The front of a drum grater needs a part that keeps the drum in, carries its front end and leads shreds to a bowl. It comes off by hand, wet, without tools.

Datum: the barrel's front end face; distances behind it unless stated.
- Barrel: 95.8 mm outside over the last 10 mm, 90.8 mm inside. Three lugs, top and both sides, 24 degrees wide, radius 49.1, from 4 to 7.5 mm, with 45 degree back flanks starting at radius 48.3.
- Bottom of barrel: a pip 0.7 mm high, from 7.5 to 10 mm; inside, a rebate of 46.5 mm radius, 6.2 mm long, which seen from the front reaches 50 degrees to the left of the lowest line and 20 degrees to the right.
- Top of end face: a moulding mark up to 0.5 mm high.
- Drum rim: 83.2 mm across, from 4.5 to 12 mm, open inside to 78.4 mm. Up to 60 N across, 45 N forward.
- Juice in the barrel must drain forward.
- Bowl rim: 64 mm below the axis.
- Food contact. 100,000 a year.

Catches that flex and hot washing suit PP, injection moulded.

**Holding.** Three ledges pass between the lugs and lock behind them after a 30 degree twist, with stops at the end. They overlap by 0.8 mm on 45 degree flanks, which also lets them strip off the mould's core. A detent clicks over the pip by about 0.3 mm.

**Drum.** A 2 mm sleeve, bored 83.6 mm, carries the rim; its flared mouth picks the rim up. A lip 0.4 mm ahead stops the drum. The lip's 81.2 mm bore is wider than the drum's opening, so shreds step down, not up.

**Spout and drain.** The spout reaches about 21 mm ahead of the barrel. A slot 24 mm wide under the sleeve drains juice onto it. The slot's floor runs back as a tongue into the barrel's rebate, covers the joint, and keeps the ring from seating unless the spout is down.

**Seat.** A relief 0.8 mm deep over 40 degrees clears the moulding mark through the whole twist.

The model, in OpenSCAD:

```openscad
// Front ring. z runs forward along the drum's axis, with the barrel's front end face at z = 63 (MOUTH_X); x points up.

$fn = 180;
eps = 0.01;

DRAFT = 0.6;
PLAY = 0.2;
NECK_X = 53;
MOUTH_X = 63;
MOUTH_R = 47.9;
MOUTH_BORE_R = 45.4;
LUGS = [-90, 0, 90];
LUG_X = 55.5;
LUG_ARC = 24;
RIM_FRONT = 58.5;
RIM_R = 41.6;
RING_R = 51;
RING_FRONT = 66;
RING_BORE_R = 45.5;
FUNNEL_R = 42.5;
LIP_R = 40.6;
LIP_T = 1.4;
SPOUT_R = 48.3;
SPOUT_EDGE = [[4, 66], [-6, 68.5], [-22, 76], [-50, 84.5]];
SKIRT_R = 49.2;
TWIST = 30;
END_FLOAT = 0.4;
DETENT_H = 1;
DETENT_D = 8;
DETENT_AT = 182.5;
LEDGE_H = 1;
LEDGE_ARC = 22;  // both flanks of a ledge are ramps, so that it strips off the mould's core
SLEEVE_X = 50;
SLEEVE_T = 2;
FLARE = 1.3;
DRAIN_W = 24;  // a slot under sleeve and funnel lets juice and fine crumbs out of the barrel onto the spout
DRAIN_LIP_X = 61.8;
TONGUE_X = 57;
TONGUE_R = 46.5;
RELIEF_H = 0.8;  // a relief in the ring's seat clears the moulding mark on the barrel's end through the whole twist
RELIEF_ARC = TWIST + 10;
SLOPE = tan(DRAFT);
LEDGE_R = SKIRT_R + 0.1 - LEDGE_H;
LIP_X = RIM_FRONT + END_FLOAT;

bore = RIM_R + PLAY;
wall = SKIRT_R + 0.5;
back = LUG_X - PLAY / 2;
tip = SPOUT_EDGE[3][1] + 1;

function xy(p) = [p[0], p[1]];

// The arc of radius r that rounds corner p between its neighbours a and b.
function fillet(a, p, b, r) =
    let (
        u = (a - p) / norm(a - p),
        v = (b - p) / norm(b - p),
        half = acos(u * v) / 2,
        mid = (u + v) / norm(u + v),
        centre = p + mid * r / sin(half),
        middle = atan2(-mid[1], -mid[0]),
        sweep = (cross(u, v) < 0 ? 1 : -1) * (90 - half)
    )
    [for (k = [-3:3]) centre + r * [cos(middle + sweep * k / 3), sin(middle + sweep * k / 3)]];

function rounded(outline) =
    let (n = len(outline))
    [for (i = [0:n - 1])
        each (len(outline[i]) > 2
            ? fillet(xy(outline[(i + n - 1) % n]), xy(outline[i]), xy(outline[(i + 1) % n]), outline[i][2])
            : [outline[i]])];

// Distance along the chords from the first point to point i.
function chord(points, i) = i == 0 ? 0 : chord(points, i - 1) + norm(points[i] - points[i - 1]);

// The smooth curve through points i to j, which it passes at the parameters u.
function curve(points, u, t, i, j) =
    i == j ? points[i]
    : ((u[j] - t) * curve(points, u, t, i, j - 1) + (t - u[i]) * curve(points, u, t, i + 1, j)) / (u[j] - u[i]);

// A solid of revolution about z, from points [radius, z] or [radius, z, corner radius]; an arc is centred on +x.
module turned(outline, arc = 360) {
    rotate([0, 0, arc < 360 ? -arc / 2 : 0])
        rotate_extrude(angle = arc)
            polygon(rounded(outline));
}

// A round pin of diameter d at z0, drafted down toward z1.
module pin(d, z0, z1, angle = DRAFT) {
    translate([0, 0, z1])
        cylinder(h = z0 - z1, d1 = d - 2 * (z0 - z1) * tan(angle), d2 = d);
}

// A block of that width at z0, drafted toward z1, from the axis out to the ring's lowest line.
module block(width, z0, z1, angle = DRAFT) {
    w0 = width / 2;
    w1 = w0 - abs(z1 - z0) * tan(angle);
    translate([-RING_R, 0, 0])
        rotate([90, 0, 90])
            linear_extrude(height = RING_R)
                polygon([[-w0, z0], [w0, z0], [w1, z1], [-w1, z1]]);
}

// The slot at the ring's lowest line; its floor begins below the barrel's and falls to the spout.
module drain() {
    roof = RIM_R + PLAY + SLEEVE_T;
    intersection() {
        turned([[roof, TONGUE_X - eps], [MOUTH_BORE_R, TONGUE_X - eps], [RING_BORE_R, RING_FRONT],
                [FUNNEL_R, RING_FRONT], [FUNNEL_R, DRAIN_LIP_X], [roof - 0.05, DRAIN_LIP_X]]);
        block(DRAIN_W, RING_FRONT, TONGUE_X - eps, 2);
    }
}

// The ring's tongue, from its chamfered end to the mouth.
module tongue() {
    root = RIM_R + 1;
    r = TONGUE_R - (MOUTH_X - TONGUE_X) * SLOPE;
    intersection() {
        turned([[root, TONGUE_X], [r - 0.3, TONGUE_X], [r + 0.3 * SLOPE, TONGUE_X + 0.3],
                [TONGUE_R, MOUTH_X], [TONGUE_R, MOUTH_X + eps], [root + 2, MOUTH_X + eps]]);
        block(DRAIN_W + 2 * SLEEVE_T, MOUTH_X + eps, TONGUE_X);
    }
}

module spout() {
    u = [for (i = [0:3]) chord(SPOUT_EDGE, i)];
    steps = 48;
    difference() {
        // its foot stands in the ring's face
        turned([[RING_BORE_R, RING_FRONT - 1], [SPOUT_R, RING_FRONT - 1], [SPOUT_R, RING_FRONT],
                [SPOUT_R - 0.25, tip], [SPOUT_R - 2, tip], [RING_BORE_R, RING_FRONT]]);
        rotate([90, 0, 0])
            linear_extrude(height = 2 * RING_R, center = true)
                polygon([
                    for (k = [0:steps]) curve(SPOUT_EDGE, u, u[3] * k / steps, 0, 3),
                    [-RING_R, tip + 1],
                    [RING_R, tip + 1],
                    [RING_R, RING_FRONT - 2],
                    [SPOUT_EDGE[0][0], RING_FRONT - 2]
                ]);
    }
}

// Skirt, face, funnel, lip and the sleeve in which the drum's rim runs; its flared mouth picks the rim up
module body() {
    turned([[SKIRT_R + 0.1, NECK_X], [RING_R + 0.2, NECK_X], [RING_R, RING_FRONT, 0.8], [RING_BORE_R, RING_FRONT],
            [FUNNEL_R, LIP_X + LIP_T, 1], [LIP_R, LIP_X + LIP_T], [LIP_R, LIP_X], [bore, LIP_X],
            [bore + 0.07, SLEEVE_X + 1.8], [bore + FLARE, SLEEVE_X], [bore + SLEEVE_T, SLEEVE_X],
            [bore + SLEEVE_T + 0.1, LIP_X], [MOUTH_BORE_R - PLAY, MOUTH_X - 0.5],
            [MOUTH_BORE_R - PLAY, MOUTH_X], [SKIRT_R, MOUTH_X, 0.5]]);
}

// Relief over the barrel's moulding mark
module relief() {
    turned([[MOUTH_BORE_R - PLAY + eps, MOUTH_X - eps], [MOUTH_R + 0.7, MOUTH_X - eps], [MOUTH_R + 0.7, MOUTH_X],
            [MOUTH_R + 0.3, MOUTH_X + RELIEF_H], [MOUTH_BORE_R + PLAY, MOUTH_X + RELIEF_H],
            [MOUTH_BORE_R - PLAY, MOUTH_X]], arc = RELIEF_ARC);
}

module ledge() {
    turned([[wall, NECK_X + PLAY], [LEDGE_R, NECK_X + 1.2], [LEDGE_R, back], [wall, back + wall - LEDGE_R]],
           arc = LEDGE_ARC);
}

module stop() {
    turned([[wall, NECK_X + 1], [MOUTH_R + PLAY + 0.1, NECK_X + 1], [MOUTH_R + PLAY, MOUTH_X],
            [MOUTH_R + PLAY, MOUTH_X + eps], [wall, MOUTH_X + eps]], arc = 2);
}

// The detent rests on the pip's far flank, and so keeps the tongue on its seat
module detent() {
    intersection() {
        translate([SKIRT_R + DETENT_D / 2 - DETENT_H, 0, 0])
            pin(DETENT_D, MOUTH_X + eps, NECK_X + 0.5);
        pin(2 * wall, MOUTH_X + eps, NECK_X, 0);
    }
}

union() {
    difference() {
        union() {
            spout();
            body();
            // The tongue meets the barrel's end unless the spout is down
            tongue();
        }
        drain();
        rotate([0, 0, TWIST / 2]) relief();
    }

    // Bayonet: a ledge behind each lug and a stop beside it
    for (side = LUGS) {
        rotate([0, 0, side]) ledge();
        rotate([0, 0, side - LUG_ARC / 2 - 1]) stop();
    }

    rotate([0, 0, DETENT_AT]) detent();
}
```
